- Job: insulates a live 1,000 V pin, fixes it to a battery module's wall and receives a latching plug.
- Datum: wall's outer face, on the pin's axis.
- Wall: 5 mm aluminium, 19.5 mm cut-out, four blind M4 on a 22 mm square. A 1.8 mm gasket seals it.
- Copper pin: 12 mm across from 33 mm behind to 1.5 mm behind, with a 10 mm groove from 6.5 to 4.5 behind; then 6 mm across to 14 mm in front. Its tab takes a 5 N m screw. A nylon cap, 3.8 mm long, snaps into its front end and keeps fingers off.
- Plug: stops on the mouth at 18.8 mm. Its well is 18.7 across. Its nose, 12.2 at the tip, reaches down to 1.8 mm and has six grooves 1.6 wide, to radius 5.35. Seal ribs, 14.8 across, sit at 12.0 and 14.2. A catch holds at 16.0, in to radius 8.05.
- Pull: 150 N outward.
- Live metal to wall, behind: 8 mm air, 14 mm surface.
- V-0, -40 to 60 °C, IP67, 50,000 a year.

Insulation, seal and anchorage are all wanted round one piece of copper, so I mould the housing round the pin in glass-filled PA6, V-0. The nylon fills the pin's groove and holds it endways.

Behind the wall's outer face the boss is 15 mm long. Three ribs, 1 mm high, bring the surface path to about 16 mm. The flange is 30 mm square, with a recess 1.4 mm deep; its rim stops the gasket's squeeze at 22%.

The front barrel has an 18.4 mm lip, 2.5 wide, and behind it a 16 mm groove with a square wall for the catch. The groove leaves only 0.85 mm above the bore. That ring is still 40 mm², so 150 N gives 3.7 N/mm² in tension, and about 9 more in bending because the catch pulls on one side.

Inside, a smooth 14.2 mm bore squeezes the seal ribs by a quarter. Below it a 12.4 mm bore guides the nose, with six keys 1.3 wide. Their pointed ends find the grooves. Bores and keys are drafted to leave the core; slides form the groove and the boss's ribs.

CAD program (CadQuery, mm):

```python
"""Socket housing."""

from math import radians, tan
import cadquery as cq

DRAFT = 0.6
SLOPE = tan(radians(DRAFT))
FLANGE, FLANGE_T, FLANGE_R = 30, 4.2, 2.5
SCREW_PITCH, SCREW_HOLE = 22, 4.3  # M4, ISO 273 fine, into blind holes of a panel with a cut-out of 19.5
RIM = 0.9
RECESS = 1.4
COLLAR_D, BOSS_D, BOSS_L = 19, 15.6, 15
SHED_D, SHED_W, SHED_PITCH = 17.6, 1.5, 3
BARREL_D, MOUTH_X, FOOT_RIB_L = 18.7, 18.8, 5.6
LIP_D, LIP_W, GROOVE_D, GROOVE_W, GROOVE_BEVEL = 18.4, 2.5, 16, 2.8, 1.2
SEAL_BORE, SEAL_BORE_L, KEY_BORE, BORE_L = 14.2, 8.2, 12.4, 17.3  # the keyed bore guides the nose within 0.1 a side
KEYS, KEY_W, KEY_R, KEY_L, KEY_LEAD = 6, 1.3, 5.5, 8, 1.2
PIN_D, PIN_TIP = 6, 14
BODY_D, BODY_END = 12, -1.5
ANCHOR_D, ANCHOR_X, ANCHOR_W = 10, -6.5, 2
TAB_T, TAB_ROOT, TAB_END = 6, -15.5, -33
BOLT_D, BOLT_SINK, BOLT_X = 6, 6.4, -24.5  # M6, ISO 261, for the busbar
STEM_HOLE = 3
STEM_L = 5.4
BARB_D = 3.6
BARB_L = 1.3


def keys(*sections):
    """A ring of keys or keyways through sections (x, inner radius, width)."""
    wires = [cq.Workplane("YZ", origin=(x, radius + 1.5 / 2, 0)).rect(1.5, width).val() for x, radius, width in sections]
    key = cq.Solid.makeLoft(wires, True)
    return cq.Workplane().newObject(
        [key.moved(cq.Location((0, 0, 0), (1, 0, 0), k * 360 / KEYS)) for k in range(KEYS)]
    )


def make_pin():
    ledge, hole = PIN_TIP - STEM_L, PIN_TIP - STEM_L - BARB_L - 0.5
    pin = (
        cq.Workplane()
        .polyline([
            (TAB_END, 0), (hole - 0.9, 0), (hole, STEM_HOLE / 2),
            (ledge - BARB_L, STEM_HOLE / 2), (ledge - BARB_L, BARB_D / 2), (ledge, BARB_D / 2), (ledge, STEM_HOLE / 2),
            (PIN_TIP, STEM_HOLE / 2), (PIN_TIP, PIN_D / 2 - 0.1), (PIN_TIP - 0.3, PIN_D / 2),
            (BODY_END, PIN_D / 2), (BODY_END, BODY_D / 2),
            (ANCHOR_X + ANCHOR_W, BODY_D / 2), (ANCHOR_X + ANCHOR_W, ANCHOR_D / 2),
            (ANCHOR_X, ANCHOR_D / 2), (ANCHOR_X, BODY_D / 2),
            (TAB_END + 0.3, BODY_D / 2), (TAB_END, BODY_D / 2 - 0.3),
        ])
        .close()
        .revolve(360, (0, 0, 0), (1, 0, 0))
    )
    sides = (
        cq.Workplane()
        .pushPoints([(TAB_END, TAB_T), (TAB_END, -TAB_T)])
        .box(TAB_ROOT - TAB_END, TAB_T, BODY_D, centered=(False, True, True))
    )
    return (
        pin.cut(sides)
        .copyWorkplane(cq.Workplane("XZ", origin=(BOLT_X, -TAB_T / 2, 0)))
        .cskHole(BOLT_D, BOLT_SINK, 90)
    )


lip, floor, step = MOUTH_X - LIP_W, MOUTH_X - BORE_L, MOUTH_X - SEAL_BORE_L
groove = lip - GROOVE_W

housing = (
    cq.Workplane("YZ")
    .placeSketch(cq.Sketch().rect(FLANGE, FLANGE).vertices().fillet(FLANGE_R))
    .extrude(FLANGE_T, taper=1)
    .edges(">X")
    .fillet(0.4)
)

# gasket recess
recess = (
    cq.Workplane("YZ")
    .placeSketch(cq.Sketch().rect(FLANGE - 2 * RIM, FLANGE - 2 * RIM).vertices().fillet(FLANGE_R - RIM))
    .extrude(RECESS, taper=1)
)
screw_holes = (
    cq.Workplane("YZ")
    .rarray(SCREW_PITCH, SCREW_PITCH, 2, 2)
    .circle(SCREW_HOLE / 2)
    .extrude(FLANGE_T)
)
housing = housing.cut(recess).cut(screw_holes)

# creepage ribs
shed_foot = (SHED_W + 0.2) / 2
shed_top = shed_foot - (SHED_D - BOSS_D) / 2 / tan(radians(82))
sheds = []
for k in (2, 3, 4):
    x = -k * SHED_PITCH + SHED_W / 2
    sheds += [(x + shed_foot, BOSS_D / 2), (x + shed_top, SHED_D / 2), (x - shed_top, SHED_D / 2), (x - shed_foot, BOSS_D / 2)]

outline = (
    cq.Sketch()
    .polygon([
        (-BOSS_L, 0), (MOUTH_X, 0), (MOUTH_X, LIP_D / 2 - 0.4), (MOUTH_X - 1.1, LIP_D / 2), (lip, LIP_D / 2),
        (lip, GROOVE_D / 2), (groove, GROOVE_D / 2), (groove - GROOVE_BEVEL, BARREL_D / 2 - 0.1), (FLANGE_T, BARREL_D / 2),
        (RECESS, COLLAR_D / 2), (-SHED_PITCH, COLLAR_D / 2 - 0.1), (-SHED_PITCH, BOSS_D / 2),
        *sheds,
        (0.3 - BOSS_L, BOSS_D / 2), (-BOSS_L, BOSS_D / 2 - 0.3), (-BOSS_L, 0),
    ])
    .vertices(cq.selectors.BoxSelector((-BOSS_L, SHED_D / 2 - 0.05, -1), (-SHED_PITCH - 0.5, SHED_D / 2 + 0.05, 1)))
    .fillet(0.4)
)
housing = housing.union(cq.Workplane().placeSketch(outline).revolve(360, (0, 0, 0), (1, 0, 0)))

# four ribs at the barrel's foot
foot_ribs = (
    cq.Workplane("YZ", origin=(FLANGE_T, 0, 0))
    .polarArray(BARREL_D / 2, 0, 360, 4)
    .rect(0.9, 1)
    .extrude(FOOT_RIB_L, taper=DRAFT)
)
housing = housing.union(foot_ribs)

# sealing bore and keyed bore
bore = (
    cq.Workplane()
    .polyline([
        (floor, 0), (MOUTH_X, 0), (MOUTH_X, SEAL_BORE / 2 + 0.6), (MOUTH_X - 1, SEAL_BORE / 2 + 0.07), (step, SEAL_BORE / 2),
        (step - 0.8, KEY_BORE / 2 + 0.09), (floor, KEY_BORE / 2),
    ])
    .close()
    .revolve(360, (0, 0, 0), (1, 0, 0))
)
housing = housing.cut(bore)

draft = KEY_L * SLOPE  # pointed keys set the cable's angle
housing = housing.union(
    keys((floor, KEY_R, KEY_W), (floor + KEY_L - KEY_LEAD, KEY_R + draft, KEY_W - 2 * draft), (floor + KEY_L, KEY_R + 0.1, 0.2))
)

result = housing.cut(make_pin())
```
